Datum: the robot's upright centre axis, z from the floor; the panel faces out along one radius.
- Holds the main rocker switch of a household robot in an opening in its white PC-ABS side wall.
- Wall: outside radius 162.6 at z 35, leaning in by 3°, 2.4 thick.
- Opening: open at the foot, 41.1 wide there and 40.3 at its top, z 73.15; corner radius 4.15.
- Below: the chassis rim at z 35, with a lip at radius 159.1 to 160.05 up to z 37.2.
- Behind the top: a fixed rib, 14 wide, outer face at radius 156.85, reaching down to z 70.
- Switch: centred at z 54; bezel 21 × 15; needs a 19.2 × 12.9 cut-out in a 1.6 sheet; the rocker stands 5 proud of that sheet and should end flush with the wall.
- Thumb pressure 10 N.
- The panel goes in from below before the chassis closes the opening. 50,000 a year.

The panel continues the wall, so it is the same white PC-ABS, with the same curve, lean and 2.4 mm skin, and 0.15 mm of gap round it. No screw is needed. Flanges 1.2 mm thick reach about 2 mm behind the wall at both sides and stop it from coming out. The chassis lip backs its foot, and a short bar near its top meets the fixed rib, so 10 N on the switch cannot push it in. The flanges start at z 38.2, 1 mm above the lip.

The switch sits in a sunken pocket of 23.4 × 17.4 mm, whose floor is at radius 156.4. The rocker then ends at 161.4, about flush with the wall at that height. The floor is 1.6 mm thick, as the switch's latches require.

The piece is injection moulded and drawn along its own radius, so pocket and cut-out need no slides. A small peg on the back takes the gate and keeps its mark off the visible face.

The model, in build123d:

```python
"""Switch panel."""

import math
from build123d import *

ADD, CUT, KEEP = Mode.ADD, Mode.SUBTRACT, Mode.INTERSECT
LEFT, RIGHT = SIDES = (-1, 1)
ORIGIN = [(0, 0)]
DRAFT = 0.6
STEEP_DRAFT = 1.5
SEAM = 35.0
BODY_R = 162.6
LEAN, SKIN = 3.0, 2.4  # the side wall leans in by this angle, and is so thick
PANEL_HALF = 20.0
PANEL_TOP = 73.0
SPEAKER_Z = 54.0
SWITCH_SEAT = 156.4
ROCKER, ROCKER_PANEL = (19.0, 12.7), 1.6
SWITCH_BACK = SWITCH_SEAT - ROCKER_PANEL
PANEL_GATE, GATE_PEG = (13.0, 40.5), 2.6  # a peg on the panel's back, above the chassis' lip, takes the gate


def outline(corners):
    """A closed sketch; a corner (x, y, r) is rounded."""
    with BuildSketch() as sketch:
        Polygon(*[c[:2] for c in corners], align=None)
        for x, y, radius in (c for c in corners if len(c) == 3 and c[2]):
            fillet(sketch.vertices().sort_by_distance((x, y, 0))[0], radius)
    return sketch.sketch


def rect(x0, x1, y0, y1, radius=0):
    return outline([(x0, y0, radius), (x1, y0, radius), (x1, y1, radius), (x0, y1, radius)])


def centred(size, at=(0, 0), radius=0, more=0):
    return rect(at[0] - size[0] / 2 - more, at[0] + size[0] / 2 + more, at[1] - size[1] / 2 - more, at[1] + size[1] / 2 + more, radius)


def prism(sketches, z0, z1, mode=ADD, angle=DRAFT, plane=Plane.XY, edge=0.0):
    """Extrudes from level z0 to z1, narrowing by the draft angle on the way; edge: the radius round its far end."""
    way, solids = plane.z_dir * math.copysign(1, z1 - z0), []
    for face in (f for s in (sketches if isinstance(sketches, list) else [sketches]) for f in s.faces()):
        with BuildPart() as feature:
            extrude(plane.offset(z0) * face, abs(z1 - z0), dir=way)
            if angle:
                draft([f for f in feature.faces() if abs(f.normal_at().dot(way)) < 0.5], Plane(plane.offset(z0).origin, z_dir=way), angle)
            if edge:
                fillet(feature.faces().sort_by(Axis((0, 0, 0), way))[-1].edges(), edge)
        solids.append(feature.part)
    add(solids, mode=mode)


def along(sketches, x0, x1, mode=ADD, angle=0):
    """Extrudes an end view (y, z) from x0 to x1."""
    prism(sketches, x0, x1, mode, angle, Plane.YZ)


def turned(profile, places=ORIGIN, mode=ADD, plane=Plane.XY):
    """Revolves a profile (r, z), given by its corners or as a sketch, about an upright axis at each place."""
    with BuildPart() as feature:
        revolve(Plane.XZ * (outline(profile) if isinstance(profile, list) else profile), Axis.Z)
    add([plane.location * Pos(*place) * feature.part for place in places], mode=mode)


def taper(height, angle=DRAFT):
    return abs(height) * math.tan(math.radians(angle))


def posts(places, diameter, z0, z1, mode=ADD, plane=Plane.XY, angle=DRAFT, edge=0.0):
    """Round bosses or cores, of this diameter at z0 and drafted toward z1."""
    turned([(0, z0), (diameter / 2, z0), (diameter / 2 - taper(z1 - z0, angle), z1, edge), (0, z1)], places, mode, plane)


def leaning(radius, z):
    """A point (r, z) on a side wall that has this radius at the seam."""
    return radius - (z - SEAM) * math.tan(math.radians(LEAN)), z


def drum(radius, z0, z1, mode=ADD):
    """All that lies within such a side wall."""
    turned([(0, z0), leaning(radius, z0), leaning(radius, z1), (0, z1)], mode=mode)


def panel_face(more=0.0, bottom=SEAM):
    half = PANEL_HALF + more
    foot = half + taper(PANEL_TOP - bottom)
    return outline([(-foot, bottom), (foot, bottom), (half, PANEL_TOP + more, 4 + more), (-half, PANEL_TOP + more, 4 + more)])


def side_panel(back):
    """A piece of the side wall about +X, with a flange behind the wall at each side, and a peg for the gate that ends at the back."""
    with BuildPart() as panel:
        drum(BODY_R, SEAM, PANEL_TOP)
        along(panel_face(), 150, 170, KEEP)
        drum(BODY_R - SKIN, SEAM - 1, PANEL_TOP + 1, CUT)
        with BuildPart():
            drum(BODY_R - 1, SEAM, PANEL_TOP)
            along(panel_face(), 150, 170, KEEP)
            drum(BODY_R - SKIN - 0.1, SEAM, PANEL_TOP)
            along([*[rect(side * (PANEL_HALF - 3), side * (PANEL_HALF + 2.5), SEAM + 3.2, PANEL_TOP - 5) for side in SIDES], rect(-10, 10, PANEL_TOP - 2.6, PANEL_TOP - 1.1)], 150, 170, KEEP)
            drum(BODY_R - SKIN - 1.3, SEAM, PANEL_TOP, CUT)
        posts([PANEL_GATE], GATE_PEG, BODY_R - SKIN, back, ADD, Plane.YZ, STEEP_DRAFT)
    return panel.part


with BuildPart() as panel:
    add(side_panel(SWITCH_BACK))
    with BuildPart():
        along(centred((27, 21), (0, SPEAKER_Z), 3), 163, SWITCH_BACK, angle=DRAFT)
        drum(BODY_R - 1, SEAM, PANEL_TOP, KEEP)
    along(centred((23.4, 17.4), (0, SPEAKER_Z), 1.2), 164, SWITCH_SEAT, CUT, DRAFT)
    along(centred(ROCKER, (0, SPEAKER_Z), more=0.1), 150, 164, CUT)  # 19.2 x 12.9, the cut-out of a 21 x 15 rocker switch

result = panel.part
```
